- Holds the cover glass of a robot's round face, and the screen behind it, with no visible fixing.
- Centre of the face is the datum.
- Glass: 69.6 mm across, flat, tinted.
- Shell: flat deck from 56.7 mm diameter outwards, with a notch 20.5 mm wide down to 31.7 below centre, its corners rounded to 1.5, inside a recess of 70 mm; 0.5 mm between deck and glass.
- Screen: picture 53.3 mm across, bonded to the glass; its rim, 56.2 mm across, lies 0.5 mm further back.
- Camera looks out 31 mm above centre through a 3.4 mm hole; screen light must not reach it.
- Car vibration, sun, -20 to 60 °C.
- 30,000 a year.

Two bonds, glass to deck and glass to screen, and a light mask lie in one plane, 0.5 mm deep, so one ring can do all of it. Black foam with adhesive on both faces evens out small errors in the deck, gives a little when glass and plastic expand differently, and blocks stray light.

It is 69.4 mm across, 0.1 mm inside the glass all round, so no sticky edge shows. The bore is 53.6 mm and clears the picture by 0.15 mm. That leaves 1.3 mm on the screen's rim and over 6 mm on the deck, where most of the holding is done. Below the deck's notch this falls to 3 mm, and at the notch's corners to 1.8.

The camera gets its own 3.4 mm hole. About 2.5 mm of black foam remains between it and the bore, and this keeps the screen's light out of the lens. Flat and of one thickness, the ring is cut from the roll on a steel-rule die.

The model, in build123d:

```python
"""Glass tape."""

from functools import cache
from build123d import *

TAPE_D = 69.4
TAPE_BORE = 53.6
TAPE_T = 0.5
CAMERA_Y, CAMERA_WINDOW_D = 31, 3.4


@cache
def make_glass_tape():
    """Black adhesive foam: it bonds glass, screen and shell, frames the display area and keeps its light from the camera."""
    with BuildPart() as tape:
        with BuildSketch():
            Circle(TAPE_D / 2)
            Circle(TAPE_BORE / 2, mode=Mode.SUBTRACT)
            with Locations((0, CAMERA_Y)):
                Circle(CAMERA_WINDOW_D / 2, mode=Mode.SUBTRACT)
        extrude(amount=TAPE_T, dir=(0, 0, 1))
    return tape.part


result = make_glass_tape()
```
